The top half of a toy's spinning column turns round a fixed cup that hangs from above. Zero is the column's joint plane; sizes in mm.

The cup is 15.6 in outside radius at its underside, +4, and 15.9 at +38, where a flange of radius 27.5 begins. From its underside a greased acetal nose reaches down to -4. The nose is 5.25 in radius at the cup, tapers to 5.17 at -2.8, is chamfered from there to 4.35 at the tip, and must centre the column. Allow 1 of end float. At assembly the column goes onto the nose unseen, up to 1.3 off centre.

Below, a dish with a ring 1.5 thick and a hole of 16.45 radius fits against zero. Its hub cups the column's foot up to +9; the hub's bore is 19.1 in radius at +9 and 19.0 at +1.2, and chamfered from there to 17.8 at zero. Under it is the lower column, with the same inside radius. Both have two opposite keys, 2 wide. A clutch disc of radius 13.5 rises to -4 and must not be touched. Loose balls run round the outside. Quantity: 100,000 a year.

This part is a bearing, a cover for the cup and a joint to the parts below. It is an ABS injection moulding with 1.8 mm side walls, open at the top so that the core draws out.

The shell is 36.5 mm high and about 19 mm in radius. It clears the cup by about 1.5 mm all round and ends 1.7 mm under the flange, so balls meet a smooth wall.

A sleeve in the 2 mm floor runs on the nose. It is 6 mm long, from -3 to +3, with 0.34 mm of play a side. Its top is 1 mm under the cup, which sets the end float, and its lower end stays 1 mm above the lifted disc. A funnel opens its mouth to 6.7 mm radius, which catches the nose up to 2.3 mm off centre.

A spigot of 16.35 mm radius reaches 5 mm down, through the dish and 3.5 mm into the lower column. Two notches in it take the keys of both.

The part in OpenSCAD (millimetres):

```openscad
/* Upper column. */

$fn = 96;

WALL = 2;
THIN = 1.8;
ROOT = 0.5;
DRAFT = 1;
LEAST_DRAFT = 0.6;
PLAY = 0.25;
GAP = 0.1;
KEY_W = 2;
SPIGOT_H = 3.5;
LEAD_IN = 1.2;  // chamfers on what is put together unseen
CROWN_Z = 128.5;
HUB_Z = 85.5;
STROKE = 18;
SLEEVE_H = 16;
FLANGE_H = 3;
NOSE_R = 5.25;
COLUMN_R = 19;
LOWER_R = 18.25;
// the upper column, its bearing, and the dish's ring under it
UPPER_H = 36.5;
JOURNAL_H = 6;
DISH_SEAT_T = 1.5;
DISH_FLOOR = 9;
END_FLOAT = 1;
FLANGE_Z = CROWN_Z - SLEEVE_H;
SPRING_Z = FLANGE_Z - FLANGE_H - STROKE;
SPIGOT_R = LOWER_R - THIN - GAP;
THRUST_H = SPRING_Z - WALL - END_FLOAT - HUB_Z;
FILLET_R = 0.8;
eps = 0.01;

function lean(height, angle = DRAFT) = abs(height) * tan(angle);

// An arc about a centre, as a list of points.
function arc(centre, r, from, to, steps = 12) =
    [for (i = [0 : steps])
        let (a = from + (to - from) * i / steps)
        centre + r * [cos(a), sin(a)]];

// Revolves a half section of [radius, height] corners about z.
module revolved(corners) {
    rotate_extrude() polygon(corners);
}

// A ring wall that hangs from its root, drafted to its tip; the root sinks into the floor above by eps.
module tube(inner, outer, root, tip) {
    draft = lean(tip - root, LEAST_DRAFT);
    revolved([
        [inner, root + eps], [outer, root + eps], [outer, root],
        [outer - draft, tip], [inner + draft, tip], [inner, root],
    ]);
}

// Notches that take radial ribs or keys, drafted from root to tip and open at both ends by eps.
module ribs(count, inner, outer, width, root, tip, start = 0) {
    wide = width / 2 + lean(eps, LEAST_DRAFT);
    narrow = width / 2 - lean(tip - root + eps, LEAST_DRAFT);
    for (i = [0 : count - 1])
        rotate(start + i * 360 / count)
            translate([inner, 0, 0])
                rotate([90, 0, 90])
                    linear_extrude(outer - inner)
                        polygon([
                            [-wide, root - eps], [wide, root - eps],
                            [narrow, tip + eps], [-narrow, tip + eps],
                        ]);
}

top_r = COLUMN_R + lean(UPPER_H - DISH_FLOOR, LEAST_DRAFT);
bore = NOSE_R + PLAY;
journal = THRUST_H - JOURNAL_H;
foot_r = COLUMN_R - lean(DISH_FLOOR, LEAST_DRAFT);

// the corner between the floor and the outer wall
wall_angle = atan((top_r - foot_r) / (UPPER_H - LEAD_IN - WALL));
fillet_centre = [
    foot_r - THIN - FILLET_R * tan((90 - wall_angle) / 2),
    WALL + FILLET_R
];

module column() {
    revolved([
        [foot_r - LEAD_IN, 0],
        [foot_r, LEAD_IN],
        [top_r, UPPER_H],
        [top_r - 1, UPPER_H],
        [top_r - THIN, UPPER_H - LEAD_IN],
        each arc(fillet_centre, FILLET_R, -wall_angle, -90),
        // bearing sleeve with a funnel
        [bore + WALL + ROOT, WALL],
        [bore + WALL, THRUST_H],
        [bore + LEAD_IN, THRUST_H],
        [bore + lean(JOURNAL_H, LEAST_DRAFT), THRUST_H - LEAD_IN],
        [bore, journal],
        [bore + THIN - lean(journal), journal],
        [bore + THIN, 0],
    ]);
    difference() {
        tube(SPIGOT_R - THIN, SPIGOT_R, 0, -DISH_SEAT_T - SPIGOT_H);
        ribs(2, SPIGOT_R - 3, SPIGOT_R + 1, KEY_W + 2 * GAP, -DISH_SEAT_T - SPIGOT_H, eps, 90);
    }
}

column();
```
